Cables rise through the middle of a robot's first joint, past a gear room full of grease. This part keeps the two apart. It stands still while the joint turns round it at up to 35 rpm.

Heights count from the seat on which the reducer rests.
- The iron base has a bore of 100, 5 deep below the seat, with a 76 opening under it. The part is fixed there, and what fills that bore must not stand above the seat.
- The reducer's fixed inside, bore 80.2, seals on it with an O-ring at height 3.
- Its turning sleeve has a bore of 84.
- A lip seal for an 80 shaft runs on it from 97 to 105.
- The turning roof is at 112. Between the lip seal and the roof, the tube's end stands in a turning bore of 82.
- A cable bundle of 26 passes off centre and twists by 170° each way.
- 1,000 are needed a year.

Both seals set the outside at 80, and the lip seal wants a round, smooth steel track. The part is turned from C45 tube, and the track and collar are ground.

A collar of 100.04 is pressed into the 100 bore. It is 5 thick and ends flush with the seat, so the reducer closes over it and it cannot climb out. The tube rises to 109: 4 past the lip seal, and 3 short of the turning roof.

The wall is 4 mm, which leaves a bore of 72. That gives the 26 bundle room to lie off centre and wander as it twists. The outside of 80 leaves 2 mm all round to the turning sleeve, and 1 mm or more to the turning bore above the lip seal.

Edges have a 1 mm chamfer, which in the bore spares the cables. On the outer top edge it would be too short and steep for the seal's lip: it would narrow the end only to 78, at 45°, where a lip for an 80 shaft needs about 75.5, at 30° or less, and so the lip could catch and be cut. That edge is therefore a taper of 30° to the axis, from 80 at height 105.1 to 75.5 at 109, with a radius of 0.3 where it meets the track. Between it and the bore's chamfer, the end keeps a flat 0.75 wide.

CAD program (CadQuery, mm):

```python
"""Cable tube. The seat on which the reducer rests is at z = 185."""

import math
import cadquery as cq

TIGHT = 0.04
BASE_TOP = 185
TUBE_1 = 80
TUBE_1_FLANGE = 100
TUBE_1_TOP = 294
LIP_TIP, LIP_ANGLE, LIP_BLEND = 75.5, 30, 0.3  # the taper that opens the seal's lip: its small end, angle to the axis, and radius into the track

start, edge = BASE_TOP - 5, 1
flange, track, bore = (TUBE_1_FLANGE + TIGHT) / 2, TUBE_1 / 2, TUBE_1 / 2 - 4

# The taper takes the place of the outer top chamfer
slope = math.tan(math.radians(LIP_ANGLE))
foot = TUBE_1_TOP - (TUBE_1 - LIP_TIP) / 2 / slope

profile = [
    (bore + edge, start),
    (flange - edge, start),
    (flange, start + edge),
    (flange, BASE_TOP - edge),
    (flange - edge, BASE_TOP),
    (track, BASE_TOP),
    (track, foot),
    (LIP_TIP / 2, TUBE_1_TOP),
    (bore + edge, TUBE_1_TOP),
    (bore, TUBE_1_TOP - edge),
    (bore, start + edge),
]

tube = cq.Workplane("XZ").polyline(profile).close().revolve(360, (0, 0, 0), (0, 1, 0))
tube = tube.edges("%CIRCLE").filter(lambda e: abs(e.Center().z - foot) < 0.01).fillet(LIP_BLEND)

result = tube
```
